In a motor's optical encoder, this part holds the light source over a glass disc and keeps dust away from it. Heights are from the encoder's base plate, radii from the shaft's axis.

- The disc is 33 mm in diameter and turns between heights 3 and 4.
- A circuit board closes the space at height 12. The emitter hangs from it at radius 14.5, at 180°: can 4.65 mm wide, flange 5.4 mm wide and 0.3 thick. The flange's upper face is at 11.9, the lens tip at 6.4.
- Two posts end at height 7, at radius 22.3, at 135° and 315°. Screws of 2.2 mm pass through the board and this part into them.
- A rim 34.4 mm across and 1.2 high can centre the part.
- A sensor board 13 mm wide enters at 180°; its sensor reaches height 1.7.

The air inside reaches 90 °C. Make 50,000 a year, with no slide in the mould.

One moulding does both jobs: a ring round the disc with a small bracket across its top. PBT with 30% glass keeps its shape at 90 °C, and black stops stray light.

The ring is 37 mm outside and 34.6 in its bore at the foot, so it slips over the rim with 0.1 mm all round and clears the disc by about 0.7. Two ears, 5 mm high, fill the space between posts and board. The ring's foot stays 0.3 mm off the base, so only the posts set its height.

The emitter sits in a boss with a 4.71 mm hole, 0.03 mm larger than the can all round. A counterbore takes the flange, and the part guides the can's direction for its full length. The boss ends at height 6, below the lens tip and 2 mm above the disc.

A gap 13.6 mm wide, up to 2.1 above the base, lets the sensor board in. It is open at the foot, so the mould pulls straight.

CAD program (build123d, mm):

```python
"""Emitter holder. A dust ring round the disc, with a bracket that holds the emitter over the tracks.

The top of the base plate, from which the brief counts heights, is at z = 100 here.
"""

from math import cos, radians, sin, tan
from build123d import *

Z_DECK = 98
BASE_T = 2
POST_R, POST_D, POST_ANGLES, Z_POST = 22.3, 5, (135, 315), 107
HOLDER_OD, HOLDER_ID, Z_BOARD = 37, 34.6, 112
OPTIC_R = 14.5
DETECTOR_T = 0.8
DETECTOR_W = (13, 10)
SENSOR_H = 0.9
CAN_D = 4.65
CAN_FLANGE_D = 5.4
CAN_FLANGE_T = 0.3
Z_LED = 111.9
Z_BASE_TOP = Z_DECK + BASE_T
UP = (Align.CENTER, Align.CENTER, Align.MIN)
CUT = Mode.SUBTRACT


def polar(r, angle):
    return r * cos(radians(angle)), r * sin(radians(angle))


def lean(height, angle):
    """How far a wall moves over that height at that draft."""
    return height * tan(radians(angle))


def near(items, points, reach=0.3):
    """The vertices that lie at these points of a sketch."""
    return [v for v in items if any(abs(v.X - x) < reach and abs(v.Y - y) < reach for x, y in points)]


def section(points, rounded=(), radius=1):
    """A half section (radius, z), to revolve about the axis."""
    with BuildSketch(Plane.XZ) as sketch:
        with BuildLine():
            Polyline(*points, close=True)
        make_face()
        if rounded:
            fillet(near(sketch.vertices(), [points[k] for k in rounded], 0.01), radius)
    return sketch.sketch


top, outer, inner, height = Plane.XY.offset(Z_BOARD), HOLDER_OD / 2, HOLDER_ID / 2, Z_BOARD - Z_BASE_TOP
posts, foot = [polar(POST_R, a) for a in POST_ANGLES], Z_BASE_TOP + 0.3  # it stands on the posts alone
with BuildPart() as part:
    revolve(section([(inner, foot), (outer - lean(height, 0.8), foot), (outer, Z_BOARD), (inner - lean(height, 0.8), Z_BOARD)]), Axis.Z)
    with BuildSketch(top):
        with Locations([Rot(Z=a) * Pos(POST_R - 1.2, 0) for a in POST_ANGLES]):
            RectangleRounded(POST_D + 2.4, POST_D, 1.5)
    extrude(amount=Z_POST - Z_BOARD, taper=1)
    with BuildSketch(top):
        with Locations((0.6 - OPTIC_R, 0)):
            RectangleRounded(8, 9, 1)
    extrude(amount=-1.8)
    with BuildSketch(top):
        with Locations((-OPTIC_R, 0)):
            Circle(CAN_D / 2 + 1.3)
    extrude(amount=-6, taper=1)
    with Locations((-OPTIC_R, 0, Z_BOARD)):
        CounterBoreHole(CAN_D / 2 + 0.03, CAN_FLANGE_D / 2 + 0.1, Z_BOARD - Z_LED + CAN_FLANGE_T, 6)
    with Locations([(*p, Z_BOARD) for p in posts]):
        Hole(1.2, Z_BOARD - Z_POST)
    with Locations((-inner, 0, Z_BASE_TOP)):  # gate for the detector board
        Box(6, DETECTOR_W[0] + 0.6, DETECTOR_T + SENSOR_H + 0.4, align=UP, mode=CUT)

result = part.part
```
